On a robot's wrist, the cables of a gripper leave a hose and enter the fixed ring of a slip ring. This part holds the hose's end out to the side and leads the cables inward. Distances count outwards from the tool's axis. The ring has an M25 × 1.5 port whose mouth lies at 98 mm and which is 13 deep; the hose's elbow has the same port, 13 deep, facing it with its mouth at 342. A 6 mm lock nut secures each port. Two cables of 7.4 mm and one of 5.2 pass through. Where the hose leaves the elbow, at 377, it can pull sideways with 50 N as the arm accelerates. The turning gripper comes within 26 mm of the line between the ports. One is needed per robot, 300 a year, for dusty indoor use.

Two facing M25 ports, with cables to pass between them, call for a straight tube. A 25 mm outside diameter lets the thread be cut directly on the tube, so nothing is welded on. It is sawn from S235 tube and powder-coated, with the threads masked, since powder on them would jam in the ports and nuts.

The length follows from the ports: 342 − 98 + 2 × 13 = 270 mm. Each end is threaded over 22 mm, which covers 13 in the port, 6 for the nut and 3 to spare.

The wall is 3 mm, which leaves a 19 mm bore; the three cables together need about 15. The cables bend over the bore's outer edge inside the elbow, where a square one would chafe them as the hose moves, so both edges are rounded to 1 mm. The weakest place is the thread at the ring's port, where about 2 mm of wall remains under the root. There the pull has a lever of 377 − 98 = 279 mm, so the moment is 14 Nm and the stress about 21 MPa, small for this steel. At 12.5 mm radius the tube stays 13 mm clear of the turning gripper.

The model, in OpenSCAD:

```openscad
// Hose arm. z = 0 is its inner end, 85 mm from the tool's axis, and z points outwards.

$fn = 96;

hose_arm = [25, 3, 270];
bore_edge = 1;  // rounds both ends of the bore, since the cables bend over them

d = hose_arm[0];
wall = hose_arm[1];
length = hose_arm[2];

module wall_profile() {
    hull() {
        for (z = [bore_edge, length - bore_edge])
            translate([d / 2 - wall + bore_edge, z])
                circle(r = bore_edge);
        translate([d / 2 - wall + bore_edge, 0])
            square([wall - bore_edge, length]);
    }
}

rotate_extrude()
    wall_profile();
```
